The belly of an unmanned aircraft closes with a removable panel, flush with the fuselage. Along the rear part of its right edge the panel needs something to lie on and be screwed to.

Coordinates: y back from the nose, z up from the floor, in mm.
- The seam runs straight from y 436, z 360 to y 757, z 376. Panel below, fixed wall above; both are 2 thick and curved alike.
- Three M4 screws come through the panel, square to its skin, at (453, 352), (542, 357) and (745, 366).
- The panel comes off for service, so the threads must last.
- A floor inside has its underside at z 392, and a cross frame stands at y 762.
- Suction at 160 km/h is about 100 N on the whole panel, shared by eight screws.
- 120 a year.

Each screw sees little more than 12 N, so fit to a doubly curved wall matters more than strength. Sintered PA12 takes that curve directly from the fuselage's shape, with no tool at 120 a year, and is used as it leaves the powder.

The ledge is a strip 2.9 mm thick and 29 mm wide. Of that, 12 mm lies above the seam and is bonded to the wall, and 17 mm lies below it as a shelf for the panel. It is 322 mm long and stops about 4 mm short of both the floor and the frame.

Threads cut in nylon would wear, so each screw gets a metal M4 insert melted into a 5 mm hole. The strip is too thin for it. I add 11 mm bosses that reach 11 mm in from the outer skin and leave 3 mm of nylon round each insert.

The model, in FreeCAD:

```python
"""Right belly ledge."""

import math

import FreeCAD as App
import Part
from FreeCAD import Vector

BOND = 0.1  # glue line
POD = (
    (0, 0, 397, 397, 397, 2, 2),
    (10, 27, 368, 424, 397, 2, 2.1),
    (30, 49, 344, 451, 399, 2, 2.2),
    (80, 79, 321, 489, 406, 2.1, 2.6),
    (150, 104, 312, 525, 416, 2.2, 3.1),
    (260, 123, 311, 563, 426, 2.3, 3.8),
    (400, 132, 316, 587, 436, 2.4, 4.6),
    (520, 133, 320, 589, 444, 2.5, 5.2),
    (640, 133, 325, 583, 452, 2.8, 5.7),
    (760, 133, 330, 578, 462, 3.2, 6),
    (900, 132, 336, 581, 474, 3.5, 6),
    (1050, 129, 342, 585, 478, 3.8, 6),
    (1240, 122, 351, 587, 478, 4, 6),
)
POD_STATIONS = (0.4, 3, 8, 16, 28, 45, 68, 100, 140, 190, 250, 320, 400, 490, 580, 670, 760, 855, 950, 1045, 1140, 1240)
POD_WALL = 2
TUCK = 0.11  # the sides draw in toward the belly
KEEL = 0.012  # flat crowns fall away from the parting by this much for each step of fullness, as draft
BELLY = App.Placement(Vector(0, 108, 345), App.Rotation(Vector(1, 0, 0), 2.7))
BELLY_SCREWS = ((122, 337), (453, 352), (542, 357), (745, 366))
LEDGE = 3


def boss(seats, d, top, bottom):
    """Round bosses, or holes, along the z of each seat."""
    return [Part.makeCylinder(d / 2, top - bottom, spot + normal * bottom, normal) for spot, normal in seats]


def blend(rows, at):
    """The values at a place between rows, on curves that never overshoot them."""
    k = max(i for i in range(len(rows) - 1) if i == 0 or rows[i][0] <= at)
    rates = [[(v - u) / (b[0] - a[0]) for u, v in zip(a[1:], b[1:])] for a, b in zip(rows, rows[1:])]
    slopes = [rates[0], *([2 * p * q / (p + q) if p * q > 0 else 0 for p, q in zip(a, b)] for a, b in zip(rates, rates[1:])), rates[-1]]
    h = rows[k + 1][0] - rows[k][0]
    t = (at - rows[k][0]) / h
    return [(1 + 2 * t) * (1 - t) ** 2 * a + t * (1 - t) ** 2 * h * p + t * t * (3 - 2 * t) * b + t * t * (t - 1) * h * q
            for a, b, p, q in zip(rows[k][1:], rows[k + 1][1:], slopes[k], slopes[k + 1])]


def row_at(rows, y):
    return blend([(math.sqrt(r[0]), *r[1:]) for r in rows], math.sqrt(y))


def hull_point(rows, y, angle, inset=0):
    """A point of a hull at an angle from its keel, inset square to the skin."""
    if inset:
        along = hull_point(rows, y + 0.05, angle) - hull_point(rows, y - 0.05, angle)
        around = hull_point(rows, y, angle + 0.001) - hull_point(rows, y, angle - 0.001)
        return hull_point(rows, y, angle) - along.cross(around).normalize() * inset
    half, bottom, top, mid, above, below = row_at(rows, y)
    u, v = math.sin(angle), -math.cos(angle)
    power, height, tuck = (above, top - mid, 0) if v > 0 else (below, mid - bottom, TUCK)
    r = (abs(u) ** power + abs(v) ** power) ** (-1 / power)
    keel = KEEL * (power - 2)
    return Vector(half * r * u * (1 - tuck * (r * v) ** 2), y, mid + height * r * v * (1 - keel * abs(r * u)))


def hull(rows, stations, inset=0):
    """A smooth body through rows, or what lies inset under its skin."""
    wires = []
    for y in stations:
        points = [hull_point(rows, y, k * math.pi / 20, inset) for k in range(40)]
        if y in (stations[0], stations[-1]):
            level = y + inset * (y == stations[0])
            points = [Vector(p.x, level, p.z) for p in points]
        curve = Part.BSplineCurve()
        curve.interpolate(Points=points, PeriodicFlag=True, Parameters=[float(k) for k in range(41)])
        wires.append(Part.Wire([curve.toShape()]))
    return Part.makeLoft(wires, True, False, False, 8)


def on_skin(solid, start, way):
    """The spot where a line from start leaves a body, and the skin's normal there."""
    inside = Part.makeLine(start, start + way * 300).common(solid)
    spot = max((v.Point for v in inside.Vertexes), key=lambda p: p.dot(way))
    skin = max(solid.Faces, key=lambda f: f.Area)
    normal = skin.normalAt(*skin.Surface.parameter(spot))
    return spot, normal if normal.dot(way) > 0 else normal * -1


def pod_seats(spots):
    pod = hull(POD, POD_STATIONS)
    return [on_skin(pod, Vector(0, y, z), Vector(1, 0, 0)) for y, z in spots]


def make_left_belly_ledge(bore=5):
    """A strip bonded inside the pod, on which a cover lies, with bosses for its inserts."""
    seats = pod_seats(BELLY_SCREWS[1:])
    strip = Part.makeBox(200 - 95, 650 - 328, 12 + 17, Vector(95, 328, -17)).transformed(BELLY.toMatrix())
    strip = strip.cut(hull(POD, POD_STATIONS, POD_WALL + LEDGE))
    strip = strip.fuse(boss(seats, 2 * bore + 1, -1, -11))
    strip = strip.cut(boss(seats, bore, 0, -12))
    return strip.common(hull(POD, POD_STATIONS, POD_WALL + BOND))


piece = make_left_belly_ledge()

result = piece.mirror(Vector(0, 0, 0), Vector(1, 0, 0))
Part.show(result)
```
